Please design the soft gripping face for the longest fingertip of a robot hand, 500 a year. Datum: the fingertip's joint, y toward the object, z to the tip.

It lies on a metal blade 8 mm wide and 2 mm thick, whose face is at y = −6, and on the plastic shell's rim at the same height. The blade has 2.2 mm holes at z 23, 42 and 49.5. Behind them the shell is hollow, at least 3 mm deep. Two screw heads, 4.2 mm across and 1.8 mm high, stand on the blade at z 18 and 28. The shell is 16.3 mm wide near the joint, 14.4 mm at z 48, and closes in a dome at z 58. Toward the joint its rim rises from y = −6 at z 12.5 to y = 0 at z 4.7, through a 10 mm radius. There the rim is only the shell's two side walls, 1.3 mm thick. The metal between them, still 8 mm wide, lies deeper: it curves from y = −6.1 at z 13 to y = −4.9 at z 8.3, with a 10 mm radius.

The tip presses with 10 N on smooth or rough objects, and gets pushed sideways. The pad must not peel, and should be replaceable. Its outline should continue the shell's.

The pad must grip, give a little, and stay on when dragged sideways. Silicone does the first two. It is pressed in a mould parted on the flat back.

The face is a low arch that follows the shell's width and dome, so there is no step to catch round the dome or along the straight rim. It stands 4.9 mm above the blade at the joint end and 3.8 mm near the dome. At the joint end the underside follows the shell's rising rim, and the pad stops at z = 8.3, in a blunt end 1.7 mm high. As drawn, that end can't be glued down: its underside is 2.2 mm above the metal, and its corners barely reach the shell's walls, so a sideways drag could peel it. The underside must get a foot there, 8 mm wide and shaped to the metal, that is glued down right to the pad's end. Staggered dimples, 2 × 0.6 mm and 0.3 mm deep in the middle, break up the smooth surface. Their floors are level, so at the sides, where the face falls away, they reach 1.4 mm.

Against peeling there are three studs on the back, 2.2 mm thick. Each passes the 2 mm blade and ends in a 3 mm barb. They hold the pad in place while the adhesive on the back sets, and a worn pad can be cut loose and replaced. The adhesive goes on over a silicone primer, since it would peel from bare silicone. Two pockets, 4.6 mm wide and 2 mm deep, clear the screw heads, so the back lies flat.

The part in build123d (millimetres):

```python
"""Middle tip pad."""

import math
from bisect import bisect
from itertools import accumulate
from build123d import *

BOSS = 4.6
DRAFT, SHUT_OFF = 1, 2.2  # degrees: on moulded walls, and where the mould's halves shut on each other
DASH, DASH_PITCH, DASH_DEPTH = (2, 0.6), (3, 1.4), 0.3  # the dimples in the pads
STUD, BARB = 2.2, (3, 1.2)  # the studs that button the pad to the blade
TIPS = {  # length from the joint; the other figures belong to the finger's linkage and are not used here
    "finger": (51, (-5.6, -4.4), 37.85, (0, 90)),
    "middle": (58, (-1.4, -7.9), 36.34, (-11, 79)),  # the longest fingertip, which this pad is for
}
TIP_BASE, TIP_DOME, TIP_RIM, TIP_FLARE = 3.7, 9.7, -6, (0, 12.5)
TIP_ROOT, TIP_NECK = (8.15, -16.5, -0.9), (7.2, -12.9, -2.2)  # half width, crown, face of the pad
TIP_PAD_FROM = 8.3
BLADE_T = 2
TIP_SCREWS = (18, 28)
TIP_STUDS = (8.5, 16)  # from the tip; a third lies between the screws


def tan(degrees):
    return math.tan(math.radians(degrees))


def plus(a, b, times=1):
    return a[0] + b[0] * times, a[1] + b[1] * times


def belt(*wheels):
    """The face inside a belt that runs anticlockwise round wheels (u, v, radius); a negative radius is a hollow, 0 a corner."""
    runs, edges = [], []
    for a, b in zip(wheels, wheels[1:] + wheels[:1]):
        heading = math.atan2(b[1] - a[1], b[0] - a[0]) + math.asin((a[2] - b[2]) / math.dist(a[:2], b[:2]))
        way = Vector(math.cos(heading), math.sin(heading))
        runs.append((*(Vector(w[:2]) + Vector(way.Y, -way.X) * w[2] for w in (a, b)), way))
    for (start, end, way), (following, _, _) in zip(runs, runs[1:] + runs[:1]):
        edges.append(Edge.make_line(start, end))
        if (following - end).length > 1e-6:
            edges.append(Edge.make_tangent_arc(end, way, following))
    return Face(Wire(edges))


def outline(*corners):
    """The face inside corners (u, v) or (u, v, radius), anticlockwise."""
    wheels = []
    for before, corner, after in zip(corners[-1:] + corners[:-1], corners, corners[1:] + corners[:1]):
        radius = corner[2] if len(corner) > 2 else 0
        a, b = ((Vector(p[:2]) - Vector(corner[:2])).normalized() for p in (before, after))
        centre = Vector(corner[:2]) + (a + b) * (radius / abs(a.cross(b).Z) if radius else 0)
        wheels.append((centre.X, centre.Y, math.copysign(radius, b.cross(a).Z)))
    return belt(*wheels)


def panel(u0, u1, v0, v1, radius=0):
    return outline((u0, v0, radius), (u1, v0, radius), (u1, v1, radius), (u0, v1, radius))


def slot(a, b, width):
    return belt((*a, width / 2), (*b, width / 2))


CUT = Mode.SUBTRACT
FAR = 150


def across(sketch, x0, x1=None, mode=Mode.ADD):
    """Extrudes a side sketch (y, z) from x0 to x1, or x0 wide about the middle."""
    x0, x1 = (-x0 / 2, x0 / 2) if x1 is None else (x0, x1)
    return extrude(Plane.YZ.offset(x0) * sketch, x1 - x0, dir=(1, 0, 0), mode=mode)


def turned(profile, at=(0, 0, 0), along=(0, 0, 1), mode=Mode.ADD):
    """Revolves a closed profile of (diameter, length) about an axis."""
    plane = Plane(at, z_dir=along)
    points = [plane.from_local_coords((d / 2, 0, z)) for d, z in profile]
    return revolve(Face(Wire.make_polygon(points)), Axis(at, along), mode=mode)


def hole(at, along, *steps, mouth=0, point=False):
    """A hole in steps of (diameter, depth), with a 90 degree mouth of that diameter, and flat or ending in the drill's point."""
    first, last = steps[0][0], steps[-1]
    profile = [(0, 0), (mouth, 0), (first, (mouth - first) / 2)] if mouth else [(0, 0), (first, 0)]
    for (d, depth), (following, _) in zip(steps, steps[1:]):
        profile += [(d, depth), (following, depth)]
    turned([*profile, last, (0, last[1] + point * last[0] / 2 * tan(20))], at, along, CUT)


def dimples(half_width, z0, z1, face, grown=1):
    """Staggered dashes in a pad whose skin lies at y = face(x, z)."""
    (length, width), (step_x, step_z) = ((v * grown for v in pair) for pair in (DASH, DASH_PITCH))
    dash, cutters = slot(((width - length) / 2, 0), ((length - width) / 2, 0), width), []
    rows = int((z1 - z0) / step_z)
    for row in range(rows + 1):
        z = (z0 + z1) / 2 + (row - rows / 2) * step_z
        for column in range(-20 + row % 2, 21, 2):
            x = column * step_x / 2
            if abs(x) + length / 2 <= half_width(z):
                floor = min(face(x, z) - DASH_DEPTH, face(abs(x) + length / 2, z) - DASH_DEPTH / 3)
                cutters.append(Solid.extrude(Plane.XZ.offset(-floor) * Pos(x, z) * dash, (0, 3, 0)))
    add(cutters, mode=CUT)


def stud(x, z, floor, wall):
    """A barbed stud on the back of the pad, through a blade as thick as wall."""
    turned([(0, -0.5), (STUD, -0.5), (STUD, wall), (BARB[0], wall), (BARB[0], wall + 0.3), (STUD - 0.4, wall + BARB[1]), (0, wall + BARB[1])], (x, floor, z), (0, -1, 0))


def bow(z, x0, x1, foot, crown, power):
    """An arch at height z from (x1, foot) over the crown to (x0, foot). power: 2 an ellipse, 6 nearly square. Its sides lean in for draft."""
    middle, half, high = (x0 + x1) / 2, (x1 - x0) / 2, crown - foot
    lean = 1.5 * tan(DRAFT) * abs(high)
    turns = [k * math.pi / 400 for k in range(401)]
    rise = [math.sin(t) ** (2 / power) if 0 < k < 400 else 0 for k, t in enumerate(turns)]
    fine = [(middle + (half - lean * r) * math.copysign(abs(math.cos(t)) ** (2 / power), math.cos(t)), foot + high * r) for t, r in zip(turns, rise)]
    run = [0, *accumulate(math.dist(a, b) ** 0.75 for a, b in zip(fine, fine[1:]))]
    spots = [(bisect(run, s := run[-1] * k / 16) - 1, s) for k in range(1, 16)]
    inner = [plus(fine[i], plus(fine[i + 1], fine[i], -1), (s - run[i]) / (run[i + 1] - run[i])) for i, s in spots]
    points = [Vector(*p, z) for p in (fine[0], *inner, fine[-1])]
    ways = [Vector(-lean, way * high).normalized() * (points[1] - points[0]).length for way in (1, -1)]
    return Edge.make_spline(points, ways, parameters=list(range(17)), scale=False)


def half_section(z, x0, x1, foot, crown, power):
    return Wire([bow(z, x0, x1, foot, crown, power), Edge.make_line((x0, foot, z), (x1, foot, z))])


def blend(rows, count, sizes=2):
    """Rows at even steps, on curves that pass through the given ones and never overshoot them."""
    steps = [math.hypot(b[0] - a[0], max(abs(v - u) for u, v in zip(a[1 : sizes + 1], b[1:]))) for a, b in zip(rows, rows[1:])]
    rates = [[(v - u) / h for u, v in zip(a, b)] for a, b, h in zip(rows, rows[1:], steps)]
    slopes = [rates[0], *([2 * p * q / (p + q) if p * q > 0 else 0 for p, q in zip(a, b)] for a, b in zip(rates, rates[1:])), rates[-1]]
    out = []
    for i in range(count):
        s, k = i * sum(steps) / (count - 1), 0
        while k < len(steps) - 1 and s > steps[k]:
            s, k = s - steps[k], k + 1
        t, h = s / steps[k], steps[k]
        weights = (1 + 2 * t) * (1 - t) ** 2, t * t * (3 - 2 * t), t * (1 - t) ** 2 * h, t * t * (t - 1) * h
        out.append([sum(w * v for w, v in zip(weights, values)) for values in zip(rows[k], rows[k + 1], slopes[k], slopes[k + 1])])
    return out


def domed(rows, end, centre):
    """Closes rows of (z, half width, y, ...) in a dome that ends at z = end, y = centre."""
    z, half, *heights = rows[-1]
    shares = (0.99, 0.96, 0.9, 0.8, 0.7, 0.6, 0.5, 0.4, 0.3, 0.2, 0.12)
    return [*rows, *((z + (end - z) * math.sqrt(1 - f * f), half * f, *(centre + (y - centre) * f for y in heights)) for f in shares)]


def read(rows, z):
    """A row's sizes at height z."""
    a, b = next(((a, b) for a, b in zip(rows, rows[1:]) if z <= b[0]), rows[-2:])
    return [u + (v - u) * (z - a[0]) / (b[0] - a[0]) for u, v in zip(a[1:], b[1:])]


def skin_at(x, half, foot, crown, power):
    """The height of an arch at x."""
    return foot + (crown - foot) * (1 - min(abs(x) / half, 1) ** power) ** (1 / power)


def tip_rows(length, inset=0):
    """z, half width, crown and pad's face of a fingertip."""
    neck = length - TIP_DOME
    rows = [(z, half - inset, crown + inset, face) for z, (half, crown, face) in ((TIP_BASE - 1, TIP_ROOT), (neck, TIP_NECK))]
    rows[1:1] = [(z, *read(rows, z)) for z in (neck - 16, neck - 8, neck - 3)]
    return domed(rows, length - inset, TIP_RIM)


def tip_side():
    """The tip's shell from the side: its rim flares up to the joint."""
    flare_y, flare_z = TIP_FLARE
    return outline((-20, TIP_BASE + 20 * tan(SHUT_OFF)), (flare_y, TIP_BASE), (flare_y, TIP_BASE + 1), (TIP_RIM, flare_z, 10), (TIP_RIM, 70), (-20, 70))


def tip_studs(kind):
    return [sum(TIP_SCREWS) / 2, *(TIPS[kind][0] - short for short in TIP_STUDS)]


kind = "middle"

length, foot = TIPS[kind][0], TIP_RIM - 0.3
rows = tip_rows(length)
with BuildPart() as part:
    add(Solid.make_loft([half_section(z, -half, half, foot, face, 3) for z, half, _, face in blend(rows, 26)]))
    across(tip_side(), 30, mode=CUT)
    across(panel(-FAR, FAR, -FAR, TIP_PAD_FROM), 30, mode=CUT)
    for z in TIP_SCREWS:  # room for the screws' heads
        hole((0, TIP_RIM, z), (0, 1, 0), (BOSS, 2))
    dimples(lambda z: read(rows, z)[0] - 0.6, TIP_FLARE[1] + 1, length - 6, lambda x, z: skin_at(x, read(rows, z)[0], foot, read(rows, z)[2], 3))
    for z in tip_studs(kind):
        stud(0, z, TIP_RIM, BLADE_T)

result = part.part
```
